This part holds a fan motor upright over its impeller and turns the air from outward to upward. Datum: fan axis, z = 0 on the sealing plane. Below that plane stands a round wall, R 34.5 to 35.9, which ends at z −1 and which you seal against with foam. Four 6 mm bosses with 2.3 mm pilots, on R 41 at 45 degrees, end at z 0.6; they must centre the fan. The impeller is 64 mm across and its top is at z 3.8 at the rim and hub, and at z 3 between R 5 and R 29. The motor is 28 mm across, with its mounting face down at z 8, an 8 mm pilot 2 mm deep and three M2.5 threads on a 19 mm circle. Its leads leave toward −y at z 11.5. The housing's 54 mm exhaust hole starts at z 24.2. Speed 29,000 rpm, torque up to 0.025 N m, damp air, V-0 required. 100,000 a year.

The air leaves the impeller at R 32 and has to rise past a 28 mm motor. A hood does this: it starts at R 34.5, slopes in to R 23.2 at z 14 and ends in a collar at z 18. That leaves a 9.2 mm wide ring round the motor, which the air also cools.

The motor stands on a 30 mm disc, 2 mm thick, 2.2 mm above the impeller. The motor's three screws come from below; their heads are 2.1 mm high, hang over the lower part of the impeller's top and clear it by 0.9 mm. Six 1.2 mm vanes carry the disc and straighten the swirling air. A notch in the collar lets the leads out.

Centring matters most at this speed. Each boss fits a radial slot 6.1 mm wide, with 0.6 mm of travel. The slots' flanks hold the axis, while shrinkage can move the ears along them. The 2.9 mm screws in their 3.2 mm holes leave 0.15 mm of that travel each way, which is enough: at R 41 a spread of 0.2% in shrinkage takes 0.08 mm.

I mould it in V-0 ABS. The mould's halves shut on each other between the vanes, so it needs no slides.

The model, in CadQuery:

```python
"""Fan shroud. A sloping hood; six vanes hold the motor's seat and straighten the air.

The sealing plane, z = 0 in the brief, is at z = 62 here.
"""

import math
import cadquery as cq

THIN = 1.6
DRAFT = 0.6
SHUT_OFF = 4  # lean in degrees of edges along which a mould's halves shut on each other
BOSS_D = 6
CLEAR_D = 3.2
PLAY = 0.1
LID_T = 1.8
SLIDE = 0.6
BOWL_R = 34.5
SHROUD_Z = 62
SHROUD_SCREW_R = 41
FAN_GASKET_RS = (BOWL_R - 0.8, BOWL_R + 2.4)
SHROUD_KNEE_Z, COLLAR_Z, SHROUD_TOP, SHROUD_MOUTH_R, VANES = 66.5, 76, 80, 23.2, 6
FAN_Z = 70
FAN_SEAT_R = 15
FAN_SEAT_T = 2
FAN_LEAD_Z = 73.5
EAR_SEAT = 0.6
FAN_BOSS_D = 8
FAN_PCD = 19


def level(z):
    return cq.Workplane("XY", origin=(0, 0, z))


def lean(height, draft=DRAFT):
    return abs(height) * math.tan(math.radians(draft))


def bar(at, w, h, root, tip, draft=DRAFT):
    """A rib, pad or pocket from root to tip: w x h at the tip, larger at the root by the draft."""
    more = lean(tip - root, draft)
    return (
        cq.Workplane("XY", origin=(at[0], at[1], tip))
        .rect(w, h)
        .workplane(offset=root - tip)
        .rect(w + 2 * more, h + 2 * more)
        .loft(ruled=True)
    )


def spokes(count, inner, outer, thickness, root, tip):
    """Radial ribs or slots between two radii."""
    one = bar(((inner + outer) / 2, 0), outer - inner, thickness, root, tip).val()
    return cq.Workplane("XY").polarArray(0, 0, 360, count).eachpoint(lambda loc: one.moved(loc))


def revolved(*points):
    """A half section in (r, z), revolved about z."""
    return cq.Workplane("XZ").polyline(points).close().revolve(360, (0, 0, 0), (0, 1, 0))


r, mouth, seat = BOWL_R, SHROUD_MOUTH_R, FAN_Z - FAN_SEAT_T
inside = [(mouth, COLLAR_Z), (r - 0.1, SHROUD_KNEE_Z), (r, SHROUD_Z)]

vanes = revolved(
    (0, seat), (r - 0.8, seat), (mouth + 0.4, COLLAR_Z + 0.3), (FAN_SEAT_R, FAN_Z), (0, FAN_Z)
).intersect(spokes(VANES, FAN_SEAT_R - 1, r, 1.2, COLLAR_Z + 1, seat))

fan_seat = (
    level(seat)
    .circle(FAN_SEAT_R)
    .extrude(FAN_SEAT_T)
    .cut(level(seat).circle((FAN_BOSS_D + 0.1) / 2).extrude(FAN_SEAT_T))
    .cut(level(seat).polarArray(FAN_PCD / 2, 90, 360, 3).circle(2.7 / 2).extrude(FAN_SEAT_T))
    .union(vanes)
)

flange = (
    level(SHROUD_Z)
    .circle(FAN_GASKET_RS[1] + 0.1)
    .extrude(LID_T)
    .union(
        level(SHROUD_Z)
        .polarArray(SHROUD_SCREW_R - 3, 45, 360, 4)
        .slot2D(6 + BOSS_D + 2.6, BOSS_D + 2.6)
        .extrude(LID_T)
    )
    .cut(level(SHROUD_Z).circle(r + 0.5).extrude(LID_T))
)

hood = revolved(
    *inside,
    (r + THIN, SHROUD_Z),
    (r + THIN - 0.1, SHROUD_KNEE_Z + 0.8),
    (mouth + THIN + 0.1, COLLAR_Z + 0.7),
    (mouth + THIN, SHROUD_TOP),
    (mouth + 0.1, SHROUD_TOP),
)

fan_lead_notch = bar((0, -SHROUD_MOUTH_R - 3), 7, 10, SHROUD_TOP + 1, FAN_LEAD_Z - 1.5, draft=SHUT_OFF)
screw_holes = level(SHROUD_Z).polarArray(SHROUD_SCREW_R, 45, 360, 4).circle(CLEAR_D / 2).extrude(LID_T)
# the four bosses centre the fan by the flanks of radial slots
ear_slots = (
    level(SHROUD_Z)
    .polarArray(SHROUD_SCREW_R, 45, 360, 4)
    .slot2D(SLIDE + BOSS_D + PLAY, BOSS_D + PLAY)
    .extrude(EAR_SEAT)
)

shroud = (
    flange.union(hood)
    .union(fan_seat)
    .cut(fan_lead_notch)
    .cut(screw_holes)
    .cut(ear_slots)
)

result = shroud
```
